Needed 50,000 times a year, this cover closes a small servo over its greased gears and carries it on its fixings. With z from the servo's underside and x, y from the case's middle, it stands on a 40.5×20.2 mm deck at z 27.3 (lip 38.7×18.4×1.2, with a 2 mm gap at x 3 in its −y side) and holds a 10×2.5 bearing at x 10.15 from z 36, a 4.04 mm bush round the 2 mm centre pin at x −1.25 from z 36.45 and a second 2 mm pin at x −10.05, bush and pins ending at z 37.9, while a 5.9 mm shaft passes out through the bearing. Thread-forming M2 screws reach z 33.3 at (±17.85, ±7.7), grommets for 4.4 mm holes sit 49×9.6 apart on a panel at z 27.3, and a 2 mm pin circling the shaft at 5.7 mm radius (top z 35.65, toward +x at mid-travel) must stop between 60° and 105° each way, with 140 N on the stop and 115 N on the bearing. Above the lip the cover must clear gears 17.5 mm across at x 10.15 (top z 34.05), 11.9 mm at x −1.25 (z 36.35) and, at x −10.05, 14.2 mm (z 30.2) under a 9.5 mm hub (z 33.8) and a 7.3 mm pinion (z 36.3).

Everything the cover holds opens downward, so one core can form all its seats. It is injection moulded in PA6-GF30, with walls of about 1 mm round the gears.

The bearing presses into a 9.95 mm seat and the bush into a 4.0 mm one; the second pin sits directly in a moulded boss. A small round bump on top keeps 0.8 mm of material over the centre pin's hole.

The stop faces lie 1.5 mm behind the shaft's axis. The circling pin, 1 mm in radius, meets them where 5.7 × cos θ = −0.5, at 95°. Each block is only 1.3 mm thick, so a buttress that reaches 5.5 mm back from the stop face supports it against the 140 N.

The ears lie on the seam, 2.6 mm thick, with a 1 mm rib between each pair of slotted holes. The 1.7 mm screw pilots start above the lip at z 28.5, which leaves 33.3 − 28.5 = 4.8 mm of engagement, lead-in and screw tip included.

The part in CadQuery (millimetres):

```python
"""Top cover."""

import math
import cadquery as cq

CASE_L, CASE_W, CASE_R = 40.5, 20.2, 0.6
WALL = 1.2
DRAFT = 0.6  # degrees, on the gear room's walls up to ROOM_Z
SKIN_DRAFT = 1.5  # degrees, outside and in the pockets above ROOM_Z
PLAY = 0.1
LIP_T = 0.8
LEAD_IN = 0.3
ROOM_R, ROOT_R, EDGE_R = 0.5, 0.3, 0.15  # upright inside corners, floors of pockets, outside edges
COVER_Z = 27.3
SCREW_X, SCREW_Y = 17.85, 7.7
SCREW_PILOT = 1.7
SCREW_PILOT_DEPTH = 6.8
OUTPUT_X = 10.15
CENTRE_X = OUTPUT_X - 11.4
SECOND_X = CENTRE_X - 8.8
THIRD_PINION_FACE, THIRD_PINION_Z = 5.85, 30.5
PIN_D = 2.0
PIN_TOP, PIN_ROOM = 37.9, 0.1  # both pins end level, with room over their ends; they are ground to length, up to 0.1 short
END_PLAY, FILM = 0.2, 0.05  # each pin's gears between deck and cover; of that, the grease under each gear
BUSH_D = 4.0
BUSH_Z = THIRD_PINION_Z + THIRD_PINION_FACE + END_PLAY - 2 * FILM
BEARING_D = 10
BEARING_H = 2.5
OUTER_RING_BORE = 8.9
UPPER_BEARING_Z = 36.0
BEARING_SEAT_D, BEARING_BOSS_D, BEARING_RELIEF = 9.95, 12.4, 0.25
EAR_L, EAR_TIP_W, EAR_T, EAR_R = 56, 19.6, 2.6, 2.0
EAR_HOLE_D, EAR_PITCH_X, EAR_PITCH_Y, EAR_SLOT = 4.4, 49, 9.6, 2.4
RIB_T, RIB_H, RIB_TIP_X = 1.0, 1.9, 26.4
SHOULDER_Z, EDGE_STEP, EDGE_STEP_H = 36.2, 0.5, 0.3
PLATFORM_Z, PLATFORM_W, PLATFORM_X = 38.3, 17.5, -14.6
DISC_D, LENS_D, BUMP_D = 19.6, 12.8, 4.7
DISC_BLEND, BUMP_BLEND = 2.0, 0.5
FRAME_Z, FRAME_END_X = 38.8, -1.6
LABEL_X, LABEL_L, LABEL_W, LABEL_R, LABEL_T = -7.8, 10.8, 15.9, 0.8, 0.2
BOSS_D, BOSS_Z, CROWN_D, CROWN_Z, OUTPUT_HOLE = 13.2, 39.7, 11.3, 40.0, 6.3
COVER_WALL, COVER_BOSS_R = 1.1, 1.9
ROOM_Z, CEILING_Z, SEAT_RING_Z = 35.0, 37.0, 36.7
PIN_BOSS_D = 4.4
STOP_FACE, STOP_T, STOP_Z = 1.5, 1.3, 34.35
BUTTRESS_L = 5.5  # behind each stop
EJECTORS, EJECTOR_D = [(-5.5, 5.6), (-5.5, -5.6), (OUTPUT_X, 7.25), (OUTPUT_X, -7.25)], 2.0
REBATE_INSET, UPPER_LIP_H = 0.85, 1.2  # the lip runs round outside the screws, and is the pilot of the top cover
LIP_KEY_X, LIP_KEY_L = 3, 2  # a gap in the lip takes a key in the cover
LIP_PLAY = 0.05
SCREWS = [(sx * SCREW_X, sy * SCREW_Y) for sx in (-1, 1) for sy in (-1, 1)]


def level(z):
    """A workplane at height z."""
    return cq.Workplane("XY", origin=(0, 0, z))


def raise_to(outline, z, angle=0, r=0):
    """Extrudes an outline up to z; it narrows on the way by its draft angle, and its far edges are rounded by r."""
    feature = outline.extrude(z - outline.plane.origin.z, taper=angle)
    if r:
        feature = feature.faces(">Z").edges().fillet(r)
    return feature


def plate(x0, x1, width, r=0):
    sketch = cq.Sketch().push([((x0 + x1) / 2, 0)]).rect(x1 - x0, width).reset()
    if r:
        sketch = sketch.vertices().fillet(r).reset()
    return sketch


def case_outline(inset=0):
    return plate(inset - CASE_L / 2, CASE_L / 2 - inset, CASE_W - 2 * inset, CASE_R)


def case_room(wall, corner_r):
    """The inside of a case part: it keeps clear of the four corner screws by corner_r."""
    return (
        cq.Sketch()
        .rect(CASE_L - 2 * wall, CASE_W - 2 * wall)
        .rarray(2 * (SCREW_X + corner_r), 2 * (SCREW_Y + corner_r), 2, 2)
        .rect(4 * corner_r, 4 * corner_r, mode="s")
        .reset()
        .vertices("not(<X or >X or <Y or >Y)")
        .fillet(corner_r)
        .reset()
        .vertices("<X or >X or <Y or >Y")
        .fillet(ROOM_R)
        .reset()
    )


def turned(points, x=0, y=0):
    """A turned shape about an upright axis, from the (diameter, z) points of its half section."""
    return (
        cq.Workplane("XZ", origin=(x, y, 0))
        .polyline([(d / 2, z) for d, z in points])
        .close()
        .revolve(360, (0, 0, 0), (0, 1, 0))
    )


def bore(d, mouth, end, lead=LEAD_IN):
    """The half section of a bore with a lead-in at its mouth."""
    return [(0, mouth), (d + 2 * lead, mouth), (d, mouth + lead), (d, end), (0, end)]


ear_z, boss_z, wall_z = COVER_Z + EAR_T, COVER_Z + UPPER_LIP_H, SHOULDER_Z - EDGE_STEP_H

# Walls, with a fine step along each side of the shoulder
cover = raise_to(level(COVER_Z).placeSketch(case_outline()), SHOULDER_Z, SKIN_DRAFT, r=EDGE_R)
shoulder = level(wall_z).box(CASE_L, CASE_W - 2 * EDGE_STEP, 2 * EDGE_STEP_H).edges("|X").fillet(EDGE_R)
cover = cover.cut(level(wall_z).box(CASE_L, CASE_W, 2 * EDGE_STEP_H, centered=(True, True, False)).cut(shoulder))

# Ears, slotted holes and ribs
ear_root_x = CASE_L / 2 - CASE_R
ears = (
    cq.Sketch()
    .polygon([
        (-ear_root_x, -CASE_W / 2), (ear_root_x, -CASE_W / 2), (EAR_L / 2, -EAR_TIP_W / 2), (EAR_L / 2, EAR_TIP_W / 2),
        (ear_root_x, CASE_W / 2), (-ear_root_x, CASE_W / 2), (-EAR_L / 2, EAR_TIP_W / 2), (-EAR_L / 2, -EAR_TIP_W / 2),
        (-ear_root_x, -CASE_W / 2),
    ])
    .vertices("<X or >X")
    .fillet(EAR_R)
    .reset()
)
cover = cover.union(raise_to(level(COVER_Z).placeSketch(ears), ear_z, SKIN_DRAFT, r=EDGE_R))
cover = cover.cut(level(COVER_Z).rarray(EAR_PITCH_X, EAR_PITCH_Y, 2, 2).circle(EAR_HOLE_D / 2).extrude(EAR_T))
cover = cover.cut(level(COVER_Z).rarray(EAR_L, EAR_PITCH_Y, 2, 2).rect(EAR_L - EAR_PITCH_X, EAR_SLOT).extrude(EAR_T))
root_x = CASE_L / 2 - EDGE_STEP
rib = (
    cq.Workplane("XZ")
    .polyline([(-RIB_TIP_X, ear_z), (-RIB_TIP_X, COVER_Z), (RIB_TIP_X, COVER_Z), (RIB_TIP_X, ear_z),
               (root_x, ear_z + RIB_H), (-root_x, ear_z + RIB_H)])
    .close()
    .extrude(RIB_T / 2, both=True)
    .edges("not(|X or |Y or |Z)")
    .fillet(0.3)
)
cover = cover.union(rib)

# Disc and platform, with the hollow corners between them rounded
side_y, disc_r = PLATFORM_W / 2, DISC_D / 2
blend_y = side_y + DISC_BLEND
blend_x = math.sqrt((disc_r + DISC_BLEND) ** 2 - blend_y**2)
share = disc_r / (disc_r + DISC_BLEND)
platform = (
    level(wall_z)
    .moveTo(SECOND_X, side_y)
    .lineTo(OUTPUT_X - blend_x, side_y)
    .tangentArcPoint((OUTPUT_X - blend_x * share, blend_y * share), relative=False)
    .threePointArc((OUTPUT_X + disc_r, 0), (OUTPUT_X - blend_x * share, -blend_y * share))
    .tangentArcPoint((OUTPUT_X - blend_x, -side_y), relative=False)
    .lineTo(SECOND_X, -side_y)
    .close()
)
cover = cover.union(raise_to(platform, PLATFORM_Z, SKIN_DRAFT, r=EDGE_R))

# Lens round the second pinion
cover = cover.union(raise_to(level(wall_z).moveTo(SECOND_X, 0).circle(LENS_D / 2), PLATFORM_Z, SKIN_DRAFT, r=EDGE_R))

# Label frame and bump, blended likewise
bump_r = BUMP_D / 2
blend_x = FRAME_END_X + BUMP_BLEND - CENTRE_X
blend_y = math.sqrt((bump_r + BUMP_BLEND) ** 2 - blend_x**2)
share = bump_r / (bump_r + BUMP_BLEND)
frame = (
    level(wall_z)
    .moveTo(PLATFORM_X, side_y)
    .lineTo(FRAME_END_X, side_y)
    .lineTo(FRAME_END_X, blend_y)
    .tangentArcPoint((CENTRE_X + blend_x * share, blend_y * share), relative=False)
    .threePointArc((CENTRE_X + bump_r, 0), (CENTRE_X + blend_x * share, -blend_y * share))
    .tangentArcPoint((FRAME_END_X, -blend_y), relative=False)
    .lineTo(FRAME_END_X, -side_y)
    .lineTo(PLATFORM_X, -side_y)
    .close()
)
cover = cover.union(raise_to(frame, FRAME_Z, SKIN_DRAFT, r=EDGE_R))
label_half = LABEL_L / 2 + 0.1
label = plate(LABEL_X - label_half, LABEL_X + label_half, LABEL_W + 0.2, LABEL_R + 0.1)
cover = cover.cut(level(FRAME_Z - LABEL_T).placeSketch(label).extrude(LABEL_T))

# Stepped boss over the upper bearing
cover = cover.union(raise_to(level(PLATFORM_Z).moveTo(OUTPUT_X, 0).circle(BOSS_D / 2), BOSS_Z, SKIN_DRAFT, r=EDGE_R))
cover = cover.union(raise_to(level(BOSS_Z).moveTo(OUTPUT_X, 0).circle(CROWN_D / 2), CROWN_Z, r=EDGE_R))

# The gear room, less what hangs from its ceiling
lip_key = (
    level(COVER_Z)
    .moveTo(LIP_KEY_X, -CASE_W / 2)
    .rect(LIP_KEY_L - 2 * PLAY, 2 * (REBATE_INSET + LIP_PLAY + LIP_T))
    .extrude(UPPER_LIP_H)
)
room = raise_to(level(COVER_Z).placeSketch(case_outline(REBATE_INSET)), boss_z).cut(lip_key)  # rebate for the deck's lip
room = room.union(raise_to(level(COVER_Z).placeSketch(case_room(COVER_WALL, COVER_BOSS_R)), ROOM_Z, DRAFT, r=ROOT_R))
for outline in (
    level(ROOM_Z).placeSketch(plate(PLATFORM_X + WALL, OUTPUT_X, PLATFORM_W - 2 * WALL, ROOM_R)),
    level(ROOM_Z).moveTo(OUTPUT_X, 0).circle(DISC_D / 2 - WALL),
    level(ROOM_Z).moveTo(SECOND_X, 0).circle(LENS_D / 2 - WALL),
):
    room = room.union(raise_to(outline, CEILING_Z, SKIN_DRAFT, r=ROOT_R))
for x, d, z in (
    (OUTPUT_X, BEARING_BOSS_D, SEAT_RING_Z),
    (CENTRE_X, BUSH_D + 2 * LIP_T, BUSH_Z + FILM),
    (SECOND_X, PIN_BOSS_D, BUSH_Z),
):
    room = room.cut(raise_to(level(z).moveTo(x, 0).circle(d / 2), CEILING_Z))
# the two travel stops, each with a buttress
stop_x = OUTPUT_X - STOP_FACE
stops = (
    raise_to(level(STOP_Z).placeSketch(plate(stop_x - STOP_T, stop_x, CASE_W)), CEILING_Z)
    .union(raise_to(level(STOP_Z).placeSketch(plate(stop_x - BUTTRESS_L, stop_x, BEARING_D + 2 * STOP_T)), CEILING_Z))
    .cut(raise_to(level(STOP_Z).placeSketch(plate(stop_x - BUTTRESS_L, stop_x, BEARING_D)), CEILING_Z))
)
room = room.cut(stops)
room = room.union(level(CEILING_Z).pushPoints(EJECTORS).circle(EJECTOR_D / 2).extrude(0.1))  # ejector marks
cover = cover.cut(room)

# Seats for bearing, bush and second pin; pilot holes for the case screws
seat_top = UPPER_BEARING_Z + BEARING_H
relief_z, mouth_d = seat_top + BEARING_RELIEF, BEARING_SEAT_D + 2 * LEAD_IN
cover = cover.cut(turned([
    (0, STOP_Z), (mouth_d, STOP_Z), (mouth_d, SEAT_RING_Z), (BEARING_SEAT_D, SEAT_RING_Z + LEAD_IN), (BEARING_SEAT_D, seat_top),
    (OUTER_RING_BORE, seat_top), (OUTER_RING_BORE, relief_z), (OUTPUT_HOLE, relief_z), (OUTPUT_HOLE, CROWN_Z), (0, CROWN_Z),
], OUTPUT_X))
cover = cover.cut(turned([
    (0, BUSH_Z), (BUSH_D, BUSH_Z), (BUSH_D, PIN_TOP - LEAD_IN), (BUSH_D - 2 * LEAD_IN, PIN_TOP), (0, PIN_TOP),
], CENTRE_X))
cover = cover.cut(level(PIN_TOP).moveTo(CENTRE_X, 0).circle(PIN_D / 2 + PLAY).extrude(PIN_ROOM))
cover = cover.cut(turned(bore(PIN_D, BUSH_Z, PIN_TOP + PIN_ROOM), SECOND_X))
for x, y in SCREWS:
    cover = cover.cut(turned(bore(SCREW_PILOT, boss_z, COVER_Z + SCREW_PILOT_DEPTH), x, y))

result = cover
```
